This is the floor of a 53 kg indoor bench tester. 120 a year.

Datum: x rearward from the front panel's back, y left of centre, height from the floor's underside; mm.

- Sits inside a cover 437.6 wide, between panels 588 apart. Behind both panels the cover's sides turn in to y ±190, as lips 1.2 thick that reach down to height 0.
- Feet, held by M5 screws from below: x 26 and 562, y ±195.
- Compressor, 11.6 kg, M6 studs: x 249 and 421, y -89 and 39.
- M6 screws: (425, -138), (535, 150), (507, 40), (455, -197.5).
- M4 screws, insulated box: x 80 and 455, y 92 and 183. Partition: x 219, y -190, -125, -25.
- M4 earth stud: (560, -70).
- Front and rear panels: M4 at y ±150, height 16. The front one is earthed here.
- Lid tabs, 20 × 1.2, pass through at x 127.5, 267.5, 407.5, y 70.2.
- Warm air leaves below the compressor and near (85, -125), through gaps under 6 wide.

Everything hangs on this floor, so I use one 2.5 mm galvanised sheet, laser cut and bent up on four sides. The bare zinc also gives the front panel its earth contact.

The tray is 437 mm wide, which leaves the cover 0.3 mm a side. The end flanges stand 27 mm high to take the panel screws at 16 mm; the sides stand 20 mm. The end flanges are 370 mm wide and the side flanges stop 8 mm short of each end, so the bends never meet in a corner. All bends have a 2.5 mm inside radius.

Holes of 6.4 and 5.4 mm take clinch nuts for the feet and rear panel, since their screws enter from outside. Fifty slots of 60 × 5 mm under and beside the compressor and fourteen of 50 × 5 mm near the front open about 180 cm². The tab slots are 22 × 2.5 mm, so the lid drops in easily.

The model, in CadQuery:

```python
"""Base. x and y are the brief's; z = 0 is the bench, 15 below the floor's underside."""

import cadquery as cq

BOTH = (-1, 1)
CLEAR = {3: 3.4, 4: 4.5, 5: 5.5, 6: 6.6}
CLINCH = {4: (5.4, 7.9), 5: (6.4, 8.7)}  # shank and body of a clinch nut


def four(x, y):
    return [(i * x, j * y) for i in BOTH for j in BOTH]


DEPTH = 590
FOOT_H = 15
BASE_T, THICK, THIN = 2.5, 2, 1.2  # steel sheet
BACK = DEPTH - THICK
BASE_W = 437
BASE_SIDE = 35
BASE_RIM = 42
BASE_END_W = 370
RELIEF = 6
SLOT = 5
FEET = [(x, s * 195) for x in (26, BACK - 26) for s in BOTH]
PANEL_STUDS = [(y, 31) for y in (-150, 150)]
PLAY = 0.3
BOX_X = (55, 480)
BOX_Y = (72, 208)
LID_Y, LID_TABS, TAB_W = BOX_Y[0] - 2 * THIN, [sum(BOX_X) / 2 + i * 140 for i in (-1, 0, 1)], 20
PLATES = (76, 206, 30)
STUB = 15
SPACER = 30
PORT_Y = BOX_Y[1] - THIN - SPACER - PLATES[2] - STUB
PIPE_Y = PORT_Y - 32
TANK_AT = (535, 150)
SEPARATOR_Y = PORT_Y + 27.5
POT_AT = (335, -25)
POT_FEET = four(86, 64)
OIL_AT = (425, -138)
WARM_Y = OIL_AT[1] - (SEPARATOR_Y - PIPE_Y)
SUCTION_X = 507
PIPE_CLIPS = [(SUCTION_X, 40), (455, WARM_Y)]
WALL_X = 205
BOLTED = {
    "box": [(x, y) for x in (BOX_X[0] + 25, BOX_X[1] - 25) for y in (BOX_Y[0] + 20, BOX_Y[1] - 25)],
    "wall": [(WALL_X + 14, y) for y in (-190, -125, -25)],
}
POT_STUDS = [(POT_AT[0] + x, POT_AT[1] + y) for x, y in POT_FEET]
VESSEL_SCREWS = [OIL_AT, TANK_AT, *PIPE_CLIPS]
EARTH = (560, -70)


def floor_plane(x=0, y=0):
    return cq.Workplane("XY", origin=(x, y, FOOT_H))


def holes(points, d):
    return floor_plane().pushPoints(points).circle(d / 2).extrude(BASE_T)


def rim_holes(x, d):
    return cq.Workplane("YZ", origin=(x, 0, 0)).pushPoints(PANEL_STUDS).circle(d / 2).extrude(BASE_T)


def slots(x, y, across, along, length=50):
    return floor_plane(x, y).rarray(length + 6, 9, across, along).slot2D(length, SLOT).extrude(BASE_T)


def trough(length, width, height, radius):
    return (
        cq.Workplane("XY")
        .box(length, width, height, centered=(True, True, False))
        .edges("|X and <Z")
        .fillet(radius)
    )


def fold(length, width, height, t):
    """Sheet bent up along both sides at a radius of t."""
    inside = trough(length, width - 2 * t, height, t).translate((0, 0, t))
    return trough(length, width, height, 2 * t).cut(inside)


sides = fold(BACK - 2 * (RELIEF + 2), BASE_W, BASE_SIDE - FOOT_H, BASE_T)
ends = fold(BASE_END_W, BACK, BASE_RIM - FOOT_H, BASE_T).rotate((0, 0, 0), (0, 0, 1), 90)

base = (
    sides.union(ends)
    .translate((BACK / 2, 0, FOOT_H))
    .cut(holes(FEET, CLINCH[5][0]))
    .cut(holes(BOLTED["box"] + BOLTED["wall"], CLEAR[4]))
    .cut(holes(POT_STUDS, 6))
    .cut(holes([EARTH], 4))
    .cut(holes(VESSEL_SCREWS, CLEAR[6]))
    .cut(rim_holes(0, CLEAR[4]))
    .cut(
        floor_plane()
        .pushPoints([(x, LID_Y - PLAY + BASE_T / 2) for x in LID_TABS])
        .rect(TAB_W + 2, BASE_T)
        .extrude(BASE_T)
    )
    .cut(rim_holes(BACK - BASE_T, CLINCH[4][0]))
    .cut(slots(POT_AT[0], -60, 2, 25, 60))  # warm air leaves under the compressor
    .cut(slots(85, -125, 1, 14))
)

result = base
```
